Each rear wheel of a pool cleaner hangs on an arm behind the body. Datum: front axle at the middle plane; x outboard, y aft, z up, in mm.

- The body's lug stands out aft from a wall at y 52. It ends at x 92 and y 95, and is 35 high about z 0.
- A bearing sleeve, 23 across, passes through arm and lug at y 68.75.
- The lug has pilot holes for two 4.2 screws at y 89.5, z ±12.
- The wheel's axis is at y 137.5. Two bearings with 12.7 hexagon bores, at x 75 to 66 and 55 to 46, slide on from inboard and mustn't turn on the arm.
- A bush with a spigot 8.1 across sits in the axle's tip.
- Behind the lug, most of the wheel's open side, at x 75.5, needs a cover against debris.
- A front tyre runs at x 109.5.
- Load: 28 N up at x 61.5, the whole machine on one wheel.
- Sun and chlorine. Left and right lugs are mirror images; 120,000 arms a year.

The lug is alike above and below its middle plane, so an arm that is too fits both sides, and one mould serves.

A hollow spine reaches over the lug and carries a dish of 73 mm radius. The dish is cut off just behind the lug, and covers most of the wheel's open side from there aft. The axle is moulded on: a hexagon 12.6 mm across flats, with a tapered nose that turns each bearing's bore into line. It has no draft along its seat, so two slides form it. A bore of 8.2 mm takes the bush and keeps the stub from being a thick lump. At its root 28 N × 13.7 mm makes about 2 MPa.

The sleeve's hole is the pilot. The screws hold the arm to the lug and stop it from turning about the sleeve. They sit 24 mm from its middle, so they share 28 × 68.75 / 24 = 80 N.

ASA stands the sun. The walls are 2.3 mm, with ribs behind the dish. The spine ends at x 104, which leaves 5.5 mm to the front tyre.

The part in build123d (millimetres):

```python
"""Rear arm. Symmetric about its middle plane, so that one piece serves both sides.

Drawn from the brief's datum, but with x aft, y up and z outboard.
"""

import math
from build123d import *

DRAFT, WALL = 0.6, 2.6  # of the mouldings
LEAN = math.tan(math.radians(DRAFT))
ARC = "arc"  # marks a point of an outline that lies on an arc
MODULE = 1.25
SHAFT_PINION = 10
RING_TEETH = 120
MESH_R = MODULE * (RING_TEETH - SHAFT_PINION) / 2
TRANSFER_Y = MESH_R
WHEELBASE = 2 * MESH_R
REAR_WHEEL_X = 75.5
BEARING_SEATS = (0.5, 20.5)
STUB_AF, STUB_END, STUB_BORE_R, STUB_NOSE = 12.6, 28.3, 4.1, 2.5  # hexagon axle
BODY_X = 104
BAY_X = 79
BAY_Y = 52
LUG_X, LUG_Y, LUG_Z, LUG_SCREW = 92, 95, 17.5, (89.5, 12)  # lugs of the rear arms
ARM_RIM_X, ARM_R, ARM_Z = REAR_WHEEL_X + 1, 73, LUG_Z + 2.7
ARM_FRONT_Y, SPINE_BEND_Y, SPINE_END = BAY_Y + 0.4, LUG_Y + 5, (WHEELBASE + 30, 86)
BORE_LEAD = 0.6
SLEEVE_R = 11.5


def outline(points, plane=Plane.XY):
    """A closed sketch. (u, v) is a corner, (u, v, radius) a rounded one, and (u, v, ARC) lies on an arc between its neighbours."""
    ring = [*points, points[0]]
    with BuildSketch(plane) as sketch:
        with BuildLine():
            for k, (a, b) in enumerate(zip(ring, ring[1:])):
                if ARC in b:
                    ThreePointArc(a[:2], b[:2], ring[k + 2][:2])
                elif ARC not in a:
                    Line(a[:2], b[:2])
        make_face()
        for corner in points:
            if len(corner) == 3 and ARC not in corner:
                fillet(sketch.vertices().sort_by_distance(corner[:2])[0], corner[2])
    return sketch.sketch


def section(points):
    """A sketch of (radius, z) to revolve about z."""
    return outline(points, Plane.XZ)


def both(points, axis=0):
    """Half an outline and its mirror image, in u (axis 0) or in v (axis 1)."""
    flip = (lambda u, v, *r: (-u, v, *r)) if axis == 0 else (lambda u, v, *r: (u, -v, *r))
    return [*points, *(flip(*p) for p in reversed(points) if p[axis])]


def box(u0, u1, v0, v1, radius=0):
    return outline([(u, v, radius) if radius else (u, v) for u, v in ((u0, v0), (u1, v0), (u1, v1), (u0, v1))])


def drafted(sketch, wide, narrow, taper=DRAFT):
    """The sketch at z = wide, drawn in by the draft on its way to z = narrow."""
    way = math.copysign(1, narrow - wide)
    prism = Solid.extrude(sketch.face().translate((0, 0, wide)), (0, 0, narrow - wide))
    sides = [face for face in prism.faces() if abs(face.normal_at().Z) < 0.5]
    return prism.draft(sides, Plane((0, 0, wide), z_dir=(0, 0, way)), taper)


def peg(r, wide, narrow, at=(0, 0), taper=DRAFT):
    """A round boss or core pin of radius r at z = wide."""
    length = abs(narrow - wide)
    return Solid.make_cone(r, r - length * math.tan(math.radians(taper)), length, Plane((*at, wide), (1, 0, 0), (0, 0, narrow - wide)))


def rod(r, z0, z1, at=(0, 0)):
    return Solid.make_cylinder(r, z1 - z0, Plane((*at, z0)))


def lead_in(r, face, way, at=(0, 0)):
    """The countersink of a bore of radius r, whose mouth is at z = face and which runs that way."""
    return peg(r + BORE_LEAD, face, face + way * (BORE_LEAD + 0.3), at, 45)


def lengthwise(points, y0, y1):
    """An (x, z) outline from y0 to y1."""
    return Solid.extrude(outline(points, Plane.XZ.offset(-y0)).face(), (0, y1 - y0, 0))


def hexagon(across_flats):
    with BuildSketch() as shape:
        RegularPolygon(across_flats / 2, 6, major_radius=False)
    return shape.sketch


def axle_stub(root, tip):
    # For a 1/2 inch hexagon bearing, whose race its tapered nose turns into line; two corners are trimmed, as on the front axles, where a shaft and a pin go in close beside them
    shoulder = tip - math.copysign(STUB_NOSE, tip - root)
    with BuildPart() as stub:
        with BuildSketch(Plane.XY.offset(root)):
            add(hexagon(STUB_AF))
        extrude(amount=shoulder - root)
        add(drafted(hexagon(STUB_AF), shoulder, tip, 18))
        with Locations((0, 0, root)):
            Box(13, 20, 2 * abs(tip - root), mode=Mode.INTERSECT)
    return stub.part


def arm_shell(wall):
    """The dish over the rear wheel's gears, and the spine that reaches forward over the body's lug."""
    with BuildPart() as dish:
        revolve(section([(0, ARM_RIM_X), (ARM_R - wall, ARM_RIM_X), (ARM_R - 0.4 - wall, ARM_RIM_X + 3.4 - wall), (42, ARM_RIM_X + 6.6 - wall, ARC), (10, ARM_RIM_X + 8 - wall), (0, ARM_RIM_X + 8 - wall)]), Axis.Z)
    with BuildPart() as spine:
        front = ARM_FRONT_Y - 3 * bool(wall)
        add(drafted(outline(both([(front, ARM_Z - wall), (SPINE_BEND_Y, ARM_Z - wall), (SPINE_END[0] - wall, 15 - wall, 7 - wall)], 1)), BAY_X - 4 * bool(wall), BODY_X + 1))
        add(lengthwise([(40, 70), (180, 70), (180, SPINE_END[1] - 3 - wall), (SPINE_END[0], SPINE_END[1] - wall), (SPINE_BEND_Y, BODY_X - wall, 20), (40, BODY_X - wall)], -30, 30), mode=Mode.INTERSECT)
    with BuildPart() as shell:
        add(dish.part.translate((WHEELBASE, 0, 0)))
        add(drafted(box(LUG_Y + 0.6 + wall, 220, -80, 80), ARM_RIM_X - 1, BODY_X), mode=Mode.INTERSECT)
        add(spine.part)
    return shell.part


def arm_hollow():
    hub, seat = (WHEELBASE, 0), LUG_X + 0.2
    with BuildPart() as hollow:
        add(arm_shell(2.3))
        add(peg(SLEEVE_R + WALL, BODY_X, seat, (TRANSFER_Y, 0)), mode=Mode.SUBTRACT)
        add([peg(6.5, BODY_X, LUG_X - 0.1, (LUG_SCREW[0], side * LUG_SCREW[1])) for side in (1, -1)], mode=Mode.SUBTRACT)
        add(peg(8.6, BODY_X, REAR_WHEEL_X - BEARING_SEATS[0] + 0.2, hub), mode=Mode.SUBTRACT)
        add(drafted(box(WHEELBASE - 1, WHEELBASE + 1, -ARM_Z, ARM_Z), BODY_X, ARM_RIM_X + 3), mode=Mode.SUBTRACT)
        add(drafted(box(LUG_Y + 12, WHEELBASE, -1, 1), BODY_X, ARM_RIM_X + 3), mode=Mode.SUBTRACT)
    return hollow.part


hub, shoulder, tip = (WHEELBASE, 0), REAR_WHEEL_X - BEARING_SEATS[0] + 0.2, REAR_WHEEL_X - STUB_END
with BuildPart() as arm:
    add(arm_shell(0))
    add(arm_hollow(), mode=Mode.SUBTRACT)
    add(peg(8.6 - LEAN * (BODY_X - ARM_RIM_X), ARM_RIM_X, shoulder, hub))
    add(axle_stub(shoulder, tip).translate((*hub, 0)))
    add(peg(STUB_BORE_R, tip, 90.5, hub), mode=Mode.SUBTRACT)
    add([peg(SLEEVE_R, BODY_X, LUG_X, (TRANSFER_Y, 0)), lead_in(SLEEVE_R, BODY_X, -1, (TRANSFER_Y, 0))], mode=Mode.SUBTRACT)
    for side in (1, -1):
        screw = (LUG_SCREW[0], side * LUG_SCREW[1])
        add([peg(4.4, BODY_X, LUG_X + WALL, screw), rod(2.25, LUG_X - 1, LUG_X + WALL, screw)], mode=Mode.SUBTRACT)

result = arm.part
```
